- Houses a 10 W halogen bulb at the back of a sewer crawler, under water at 1 bar. Crews change the bulb from the front.
- Datum: the rear face, z along the beam.
- It stands on a 12 mm plate with two 3.4 mm holes, 12 mm above and below the lamp's axis, and a 14 mm hole between them.
- The lead leaves through that middle hole by an M8 gland with 6 mm of thread.
- Bulb: rim 25 mm across and 2 mm thick, 28 mm long with its holder.
- In front a screw ring with an M32 x 1 inside thread presses the glass and a flat gasket, 22 x 29 mm, onto the body.
- A knock of 150 N from the side, 54 mm ahead of the datum.
- 40 a year.

The bulb makes heat in a small closed space, so the body should pass it to the water: aluminium, turned from bar, with the bulb's seat and the front thread cut in one chucking so that glass and bulb sit true.

It is 34 mm thick and 46 mm long. The front edge is a flat ring outside a 25.4 mm seat, 2 mm deep. The bulb's rim drops in flush, and the gasket seals on the ring and holds the bulb down at once, so no clip is needed. The M32 x 1 thread takes the last 7.5 mm, with a 30 mm relief behind it.

The 22.5 mm bore ends 10 mm from the rear, which leaves 8 mm behind the holder for the leads. The thick base gives the gland its full thread and takes two blind M3 threads, 5.5 mm deep, so the screws don't open a leak path.

A 150 N knock at the front tips the body over its edge. In line with the two screws it loads the far one most, with 150 × 54 / 28.5 = 284 N, which M3 holds easily.

The part in build123d (millimetres):

```python
"""Rear lamp body. For an MR8 bulb."""

from build123d import *

PITCH = {2: 0.4, 2.5: 0.45, 3: 0.5, 4: 0.7, 5: 0.8, 6: 1, 8: 1.25}  # ISO 261, coarse
REAR_LAMP_D = 36
REAR_LAMP_L = 46
REAR_LAMP_THREAD = 32
REAR_LAMP_SCREW = 12
REAR_LAMP_BODY = [(0, 0), (REAR_LAMP_D - 2, 0, 0.5), (REAR_LAMP_D - 2, REAR_LAMP_L - 10), (30, REAR_LAMP_L - 10), (30, REAR_LAMP_L - 7.5), (REAR_LAMP_THREAD, REAR_LAMP_L - 7.5),
                  (REAR_LAMP_THREAD, REAR_LAMP_L, 0.7), (25.4, REAR_LAMP_L), (25.4, REAR_LAMP_L - 2), (22.5, REAR_LAMP_L - 2), (22.5, 10), (0, 10)]
DOWN = (Align.CENTER, Align.CENTER, Align.MAX)
X, Y, Z = Vector(1, 0, 0), Vector(0, 1, 0), Vector(0, 0, 1)


def frame(at, z, x=None):
    """A place whose z points along the given direction."""
    return Location(Plane(origin=at, x_dir=x or (Y if abs(Vector(z).X) > 0.9 else X), z_dir=z))


def under(points, z):
    return [frame((x, y, z), -Z) for x, y in points]


def corners(profile):
    """The points (radius, z) of a half section, with its chamfers cut."""
    out, plain = [], [Vector(p[0] / 2, p[1]) for p in profile]
    for k, (point, here) in enumerate(zip(profile, plain)):
        near = [plain[k - 1], plain[(k + 1) % len(plain)]]
        out += [here + (q - here).normalized() * point[2] for q in near] if len(point) > 2 else [here]
    return [(p.X, p.Y) for p in out]


def section(profile):
    with BuildSketch(Plane.XZ) as half:
        Polygon(*corners(profile), align=None)
    return half.sketch


def holes(places, d, depth, lead=0):
    """Plain holes; each place's z points out of the metal."""
    with Locations(*places):
        Cylinder(d / 2, depth, align=DOWN, mode=Mode.SUBTRACT)
        if lead:
            Cone(d / 2, d / 2 + lead, lead, align=DOWN, mode=Mode.SUBTRACT)


def tapped(places, d, depth, pitch=None):
    """Blind threads, drilled two pitches deeper."""
    pitch = pitch or PITCH[d]
    holes(places, d, depth)
    holes(places, d - pitch, depth + 2 * pitch)


REAR_LAMP_SCREWS = [(0, -REAR_LAMP_SCREW), (0, REAR_LAMP_SCREW)]

with BuildPart() as body:
    revolve(section(REAR_LAMP_BODY), axis=Axis.Z)
    holes(under([(0, 0)], 0), 8, 10)
    tapped(under(REAR_LAMP_SCREWS, 0), 3, 5.5)

result = body.part
```
